On each flank of an indoor robot a thin blue line of light should run round a white panel, 2,000 guides a year. The guide lies in a round-ended pocket, 90.6 x 350.6 mm at its floor and opening by 2° all round and, as the flank curves, 4 to 8 mm deep; on the same centre, an LED strip stands on the floor along a round-ended path of 70 x 330 mm, 8 mm high and shining outward. A round-ended panel of 85 x 345 mm, screwed down from behind with its back 9 mm above the floor, must hold the guide in place without adhesive and leave only its rim in sight.

The guide takes light on its inner face and shows it on its outer rim, so it is a closed ring of opal blue acrylic. Clear acrylic would leave the rim dark: light that enters by the inner face meets the top at over 45° and is reflected back inside, whereas opal scatters it out. Outside it measures 90 x 350 mm, 0.3 mm clear of the pocket at the floor. The wall is 5 mm, which puts the inner face 5 mm from the LEDs; that gap lets neighbouring LEDs blend.

At 9 mm high it fills the space under the panel. The panel overlaps the inner half of the ring and traps it, and about 2 mm of rim, seen square on, stays visible as the line of light. The ring also stands 1 to 5 mm out of the pocket, so from an angle its outer face glows too and the line looks wider.

Both faces lean 2° for the mould, so the wall thins to 4.4 mm at the top. The pocket widens outward, so the guide drops in easily. There are no bosses, clips or holes, because each would show as a dark or bright spot in the line.

The model, in CadQuery:

```python
"""Light guide."""

import cadquery as cq

GUIDE_W = 90
GUIDE_L = 350
GUIDE_WALL = 5
GUIDE_H = 9


def stadium(plane, width, length, depth, draft=0):
    """An upright slot shape that rises from the plane and widens by its draft."""
    return cq.Workplane(plane).slot2D(length, width, 90).extrude(depth, taper=-draft)


guide = stadium("XY", GUIDE_W, GUIDE_L, GUIDE_H, -2).cut(
    stadium("XY", GUIDE_W - 2 * GUIDE_WALL, GUIDE_L - 2 * GUIDE_WALL, GUIDE_H, 2)
)

result = guide
```
